Crews slide a 5.9 kg photo printer, 203 mm wide, in through a robot's rear door, often without seeing its front end, and one of these parts on each side of the shelf leads it straight and keeps it from wandering in transport. Take the forward screw as datum: each part is held by two M4 screws 164 mm apart along the shelf, in rows 228 mm apart that lie evenly about the printer, whose rear face ends 182 mm behind the datum. A strap 1.5 mm thick must pass between printer and guide, the shelf's side flange stands 41 mm outboard of the screws, and 400 parts are needed a year.

The printer's side lies (228 − 203) / 2 = 12.5 mm from the screw line. A bar 21 mm wide reaches 10.5 mm, which leaves 2 mm of play on each side. That is enough for the 1.5 mm strap and for a printer pushed in slightly askew.

The material is acetal sheet, 8 mm thick, because it is slippery and won't scrape the printer's case. The outline is laser cut and the two 4.5 mm holes are drilled, so there is no tool to pay for.

The bar is 228 mm long. It starts 40 mm ahead of the datum and ends 188 mm behind it, just past the printer's rear face, so the printer is guided from the moment it enters. Over the last 20 mm each side tapers in by 6 mm, which widens the entry by 12 mm between the pair. Tapering both sides makes the bar symmetrical, so one part serves left and right.

The part in FreeCAD (millimetres):

```python
"""Printer guide."""

import FreeCAD as App
import Part
from FreeCAD import Vector

CLEAR = {3: 3.4, 4: 4.5, 5: 5.5, 6: 6.6, 8: 9}
SHELF_PITCH = (164, 228)
PRINTER = (292, 203, 197)
GUIDE_X, GUIDE_THICK, GUIDE_PLAY, GUIDE_LEAD = (-40, 188), 8, 2, (20, 6)

(start, end), half, (lead, taper) = GUIDE_X, (SHELF_PITCH[1] - PRINTER[1]) / 2 - GUIDE_PLAY, GUIDE_LEAD
points = [
    Vector(start, -half, 0),
    Vector(end - lead, -half, 0),
    Vector(end, taper - half, 0),
    Vector(end, half - taper, 0),
    Vector(end - lead, half, 0),
    Vector(start, half, 0),
]
guide = Part.Face(Part.makePolygon([*points, points[0]])).extrude(Vector(0, 0, GUIDE_THICK))
for x in (0, SHELF_PITCH[0]):
    guide = guide.cut(Part.makeCylinder(CLEAR[4] / 2, GUIDE_THICK, Vector(x, 0, 0)))

result = guide
Part.show(result)
```
